- Two of these clamp the inner rings of a ball screw's bearing pair, one from each side, and each is the running track for a shaft seal.
- They slide over a 12 mm journal. From the bearing's face to the screw's shoulder on one side, and to the locknut on the other, is 7 mm.
- The seal is 17 x 23 x 3 and lies between 0.5 and 5.5 mm from the end away from the bearing. The spacer is pushed through it in assembly.
- It may touch only the bearing's inner ring, about 17 mm across.
- Thrust up to 1900 N, at up to 1320 rpm, in grease.
- Yearly need: 600.

Squareness matters most: a tilted face would bend the screw as the locknut is tightened. So both faces are ground after turning, and so is the outside, because the seal's lip runs on it. Free-cutting steel turns well, and blackening adds almost nothing to the size.

The bore is 12.1, which slides over the journal and leaves the centring to the bearings. The outside is 17, for the seal.

The bearing end has a slim lead, 0.5 mm deep and 1 mm long, so the spacer opens the seal's lip without cutting it. That leaves 6 mm of parallel track, which covers the seal in both places. The lead also brings this face down to 16 mm, inside the inner ring. Its area is π/4 x (16² - 12.1²) = 86 mm², so 1900 N presses with 22 MPa.

The model, in build123d:

```python
"""Spacer. The chamfered end goes through the seal, toward the bearing."""

from build123d import *

LEAD_IN = 0.5
SPACER_D, SPACER_BORE, SPACER_L = 17, 12.1, 7


def outline(corners):
    """A sketch through corners (u, v), or (u, v, radius) where one is rounded."""
    with BuildSketch() as sketch:
        Polygon(*[c[:2] for c in corners], align=None)
        for radius in sorted({c[2] for c in corners if len(c) > 2}):
            spots = [Vector(c[:2]) for c in corners if c[2:] == (radius,)]
            fillet([v for v in sketch.vertices() if any((Vector(v) - s).length < 1e-6 for s in spots)], radius)
    return sketch.sketch


def turned(corners):
    """A body of revolution about z through corners (radius, z)."""
    with BuildPart() as part:
        revolve(Plane.XZ * outline(corners), Axis.Z)
    return part.part


bore, r = SPACER_BORE / 2, SPACER_D / 2

result = turned([(bore, 0), (r, 0), (r, SPACER_L - 2 * LEAD_IN), (r - LEAD_IN, SPACER_L), (bore, SPACER_L)])
```
